Motor drives in a sealed underwater housing sit on a flat aluminium tray and must lose their heat to the sea through the housing's wall. Design the piece that supports the tray in the tube and conducts that heat.

The tube's bore is 164 mm. The tray's underside lies 38 mm below the tube's axis; the tray is 136 mm wide and 4 mm thick, with 4.5 mm holes 60 mm to each side of the centre. Up to 135 W passes through one piece, and it may be no more than 15 K hotter at the tray than at the wall. Thermal paste of 1 W/m K is allowed. Tray and supports slide in together from one end. Along the tube, supports are 45 mm apart at the closest. Dry air inside. Six per vehicle, 36 a year.

Heat needs a short solid path and a wide, thin joint. So the shoe fills the whole space between tray and bore: a segment 136 mm wide, 44 mm high and 30 mm long, milled from 6061-T6 plate and left bare.

Its curve has a radius of 81.75 mm, 0.25 less than the bore, and sits slightly low. The gap is 0.05 mm at the bottom and 0.14 mm at the edges: loose enough to slide, thin enough for paste.

- **Through the metal:** 0.044 / (167 × 0.136 × 0.030) = 0.065 K/W.
- **Through 0.1 mm of paste on 160 × 30 mm:** 0.021 K/W.
- **At 135 W:** about 12 K. The joint under the tray needs paste too: 0.1 mm there adds 3 K, which is just within the 15 allowed. Left dry, even 0.01 mm of air (0.026 W/m K) on 136 × 30 mm would add 13 K, and the shoe would miss the limit.

Two M4 threads, 9.5 mm deep and 60 mm from the centre, pull the shoe flat against the tray. At 30 mm long, neighbours 45 mm apart stay clear of each other.

CAD program (FreeCAD, mm):

```python
"""Tray shoe. The origin is in the middle of the tray's underside, 38 mm below the tube's axis;
y is up (here named TO_PORT) and z runs along the tube. TRAY_TOP is measured from the tube's axis."""

import FreeCAD as App
import Part
from FreeCAD import Vector

PITCH = {3: 0.5, 4: 0.7, 5: 0.8, 6: 1.0, 8: 1.25, 10: 1.5, 12: 1.75}
POD_BORE = 164
TRAY_T = 4
TRAY_W = 136
TRAY_TOP = -34
SHOE_T = 30
SHOE_SCREW = 60
TO_PORT = Vector(0, 1, 0)
SIDES = (-1, 1)


def drill(shape, d, depth, *places):
    return shape.cut([Part.makeCylinder(d / 2, depth, p, TO_PORT * -1) for p in places])


def tap(shape, d, depth, *places):
    """A blind thread, with its core hole three pitches deeper."""
    pitch = PITCH[d]
    shape = drill(shape, d, depth, *places)
    return drill(shape, round(d - pitch + 0.01, 1), depth + 3 * pitch, *places)


r = POD_BORE / 2 - 0.25
disc = Part.makeCylinder(r, SHOE_T, Vector(0, TRAY_T - TRAY_TOP - 0.2, -SHOE_T / 2))
block = Part.makeBox(TRAY_W, r, SHOE_T, Vector(-TRAY_W / 2, -r, -SHOE_T / 2))
part = disc.common(block)
part = tap(part, 4, 9.5, *[Vector(s * SHOE_SCREW, 0, 0) for s in SIDES])

result = part
Part.show(result)
```
